A cast aluminium box at the foot of a robot holds its connectors and a circuit board. This part closes the top.

Datum: the centre of the box's opening.

- Opening: 190 x 368 mm, corners of 12 mm radius. The flat rim round it is 21.7 mm wide, but only 21 mm along the side at +x, where the casting's ingate is milled off. The lid may not overhang it.
- A 3 mm rubber cord lies 5 mm outside the opening, in a groove 2.35 mm deep. Squeezed flat, it pushes back with about 3 N per mm.
- Twelve M5 threads in the rim: at x = ±110 with y = 0 and ±149, and at y = ±199 with x = 0 and ±60.
- IP65, hosed down.
- The lid must be earthed to the box.
- Opened for service by hand.
- 400 a year.

The seal decides the thickness. The cord is squeezed by 3 - 2.35 = 0.65 mm, and the lid must not bow away from it between screws, which stand up to 149 mm apart. Taking a 40 mm strip along the edge as a beam held at both screws, 3 N/mm lifts a 5 mm aluminium sheet by 0.13 mm. A 3 mm sheet would lift by 0.6 mm and lose nearly all the squeeze.

So the lid is a flat plate of 5052-H32, 5 mm thick, cut by laser with its twelve 5.5 mm holes. Its outline lies 20.5 mm outside the opening: 231 x 409 mm with 32.5 mm corners. At 22 mm it would overhang the rim by 1 mm at +x and by 0.3 mm on the other sides. At 20.5 mm it ends 0.5 mm inside the rim at +x and 1.2 mm inside on the other sides, and the screws' play in their holes lets it shift by only 0.25 mm. The groove is in the box, so the lid needs no milling. Both edges are linished for the hands that open it. It is powder-coated, but the faces under the screw heads stay bare and earth it through the screws.

The model, in CadQuery:

```python
"""Box lid."""

import cadquery as cq

CLEARANCE = {3: 3.4, 4: 4.5, 5: 5.5, 6: 6.6, 8: 9, 10: 11, 12: 13.5, 16: 17.5, 20: 22, 24: 25}

BOX_ROOM = (190, 368)
BOX_CORNER = 12
LID_REACH = 20.5  # outside the opening; the box's rim is only 21 wide at +x
LID_SCREWS_AT = 15
LID_T = 5
LID_SCREWS = [
    (end * (BOX_ROOM[0] / 2 + LID_SCREWS_AT), side * (BOX_ROOM[1] / 2 - 35))
    for end in (-1, 1)
    for side in (-1, 0, 1)
] + [
    (side * (BOX_ROOM[0] / 2 - 35), end * (BOX_ROOM[1] / 2 + LID_SCREWS_AT))
    for end in (-1, 1)
    for side in (-1, 0, 1)
]


def round_the_room(grown):
    """The outline that lies this far outside the connector box's room."""
    width, length = (size + 2 * grown for size in BOX_ROOM)
    return cq.Sketch().rect(width, length).vertices().fillet(BOX_CORNER + grown).reset()


lid = (
    cq.Workplane("XY")
    .placeSketch(round_the_room(LID_REACH))
    .extrude(LID_T)
    .faces(">Z")
    .workplane(origin=(0, 0, LID_T))
    .pushPoints(LID_SCREWS)
    .hole(CLEARANCE[5])
)

result = lid
```
